Rain, sun and low branches must not reach the satellite aerial on top of a robotic mower, yet its signal must pass. The cover closes a teardrop deck, about 252 mm long and 120 mm wide, at z 62 above the lid; a locating rib on the deck stands 2 mm high, 0.3 mm inside the cover's wall. The aerial stands 121 mm behind the deck's front end, narrows from 44 mm across at z 106 to 34 mm at z 109.5, and peaks at z 110.5. When the owner turns the mower over to change blades, its 130 N can rest on the crown. Yearly need: 20,000.

Metal would block the signal and a brittle plastic might crack when the mower lies on its back. Polycarbonate is tough, lets radio waves through and can be moulded clear in a polished tool. But a clear cover lets the sun's light and heat through to the aerial, and plain polycarbonate yellows and turns brittle outdoors. So the cover is moulded opaque, in a light grey, UV-stabilised grade of polycarbonate without metallic pigment. Its tool then needs no polish for clearness.

The cover carries the deck's teardrop on upward into a closed crown, with no flat top for water or leaves. A curved shell also spreads the mower's weight to the rim better than a flat roof. The 130 N on the crown still has to be tested.

The wall is 2.5 mm at the crown, about 2.4 mm on the flanks, and thickens smoothly to about 3 mm at the tail's rim. The crown's outside lies at about z 116.5, which leaves about 3.5 mm of air over the aerial's middle and about 0.7 mm over its shoulder. The test with 130 N must also show that the crown stays off that shoulder.

Even at the rim the side walls lean inward by some 20°, so the part leaves a plain two-part mould without slides. The foot is a flat edge that is bonded to the deck outside the rib, with a glue that cures without light, as none passes the cover. There are no screw holes to crack or leak.

CAD program (CadQuery, mm):

```python
"""Dome. Z is the height above the lid; the front points to -X. The deck's front end lies at x = -340 and the aerial at x = -219.
Moulded in opaque, light grey, UV-stabilised polycarbonate without metallic pigment."""

import math
import cadquery as cq

EGG = ((-367, 0), (-362, 17), (-346, 43), (-302, 66), (-223, 79), (-143, 64), (-82, 42), (-44, 24), (-29, 10), (-24, 0))  # control points: x, half width
EGG_AXIS, EGG_HEIGHT, EGG_HALF = -15, 131, 74
DECK_W = 62
DOME_WALL = 2.5


def closed(half):
    """A clockwise outline from its +Y half, nose first."""
    return [*half, *((x, -y) for x, y in reversed(half) if y)]


def blend(controls, t):
    """The point at t on the cubic B-spline of these control vectors, taken as a closed run."""
    k, f = math.floor(t), t % 1
    weights = ((1 - f) ** 3, 3 * f ** 3 - 6 * f * f + 4, -3 * f ** 3 + 3 * f * f + 3 * f + 1, f ** 3)
    return sum((controls[(k + i - 1) % len(controls)] * (w / 6) for i, w in enumerate(weights)), cq.Vector())


def egg(depth):
    """The teardrop that cover and deck share, or the room `depth` within it."""
    controls = [cq.Vector(x, y, 0) for x, y in closed(EGG)]
    ways = [(blend(controls, k / 2 + 0.01) - blend(controls, k / 2 - 0.01)) * 25 for k in range(2 * len(EGG) - 1)]
    points = [blend(controls, k / 2) + way.normalized().cross(cq.Vector(0, 0, 1)) * depth for k, way in enumerate(ways)]
    half = (
        cq.Workplane("XY")
        .spline(points, tangents=[ways[0], ways[-1]], parameters=list(range(len(points))), scale=False)
        .close()
        .revolve(180, (0, 0, 0), (1, 0, 0))
    )
    stretch = cq.Matrix([[1, 0, 0, 0], [0, 1, 0, 0], [0, 0, (EGG_HEIGHT - depth) / (EGG_HALF - depth), EGG_AXIS], [0, 0, 0, 1]])
    return cq.Workplane(obj=half.solids().val().transformGeometry(stretch))


def layer(w0, w1):
    return cq.Workplane("XY").workplane(offset=w0).rect(900, 500).extrude(w1 - w0)


result = egg(0).intersect(layer(DECK_W, 200)).cut(egg(DOME_WALL))
```
